Design the cross-piece of a hand cart's rear axle; its own centre is the datum, 127 mm above the ground. Two 20 mm square legs from the frame come down onto it 225 mm either side of the middle. At the same stations, 25 mm square arms run back from its rear face and carry the wheels, whose centres lie 61 mm behind and 305 mm out. Strut feet sit on top, each held by an M8 bolt 188 mm from the middle. Each wheel pushes up with 1,030 N, and the tyres' inner faces are 526 mm apart. Expect mud and hose water; the yearly need is 60,000.

Each wheel load acts 80 mm outside the leg and 61 mm behind the tube, so the piece is bent by 83 Nm and twisted by 63 Nm between arm and strut. A closed section takes both, and flat faces make simple welds for legs and arms. I use 25 × 25 × 2.5 mm square tube in S355, sawn to 475 mm so that its ends are flush with the outer faces of the arms.

The strut bolts would squeeze a hollow tube. The top wall is therefore drilled 12.5 mm, for a crush tube that stands on the bottom wall, and the bottom wall only 9 mm, for the bolt. This is the weakest section: with the holes taken out, the bending gives about 95 MPa, well below the 355 MPa yield. After welding, the tube is powder coated.

CAD program (FreeCAD, mm):

```python
"""Axle tube."""

import FreeCAD as App
import Part
from FreeCAD import Vector

TUBE_R = 3
CRUSH_M8 = 12
CRUSH_ROOM = 0.5
M8_HOLE = 9
AXLE = 25
AXLE_WALL = 2.5
REAR_LEG_Y = 225
FOOT_BOLT_Y = 188


def box_bar(length, w, h, r):
    bar = Part.makeBox(w, length, h, Vector(-w / 2, -length / 2, -h / 2))
    long_edges = [e for e in bar.Edges if e.BoundBox.YLength > length / 2]
    return bar.makeFillet(r, long_edges)


def cross_tube(length, w, h, wall, hole, hole_ys):
    bore = box_bar(length, w - 2 * wall, h - 2 * wall, TUBE_R - wall)
    holes = [Part.makeCylinder(hole / 2, 2 * h, Vector(0, y, -h)) for y in hole_ys]
    return box_bar(length, w, h, TUBE_R).cut(bore).cut(holes)


tube = cross_tube(2 * REAR_LEG_Y + AXLE, AXLE, AXLE, AXLE_WALL, M8_HOLE, (-FOOT_BOLT_Y, FOOT_BOLT_Y))

crush_holes = [
    Part.makeCylinder((CRUSH_M8 + CRUSH_ROOM) / 2, AXLE, Vector(0, y, 0))
    for y in (-FOOT_BOLT_Y, FOOT_BOLT_Y)
]

result = tube.cut(crush_holes)
Part.show(result)
```
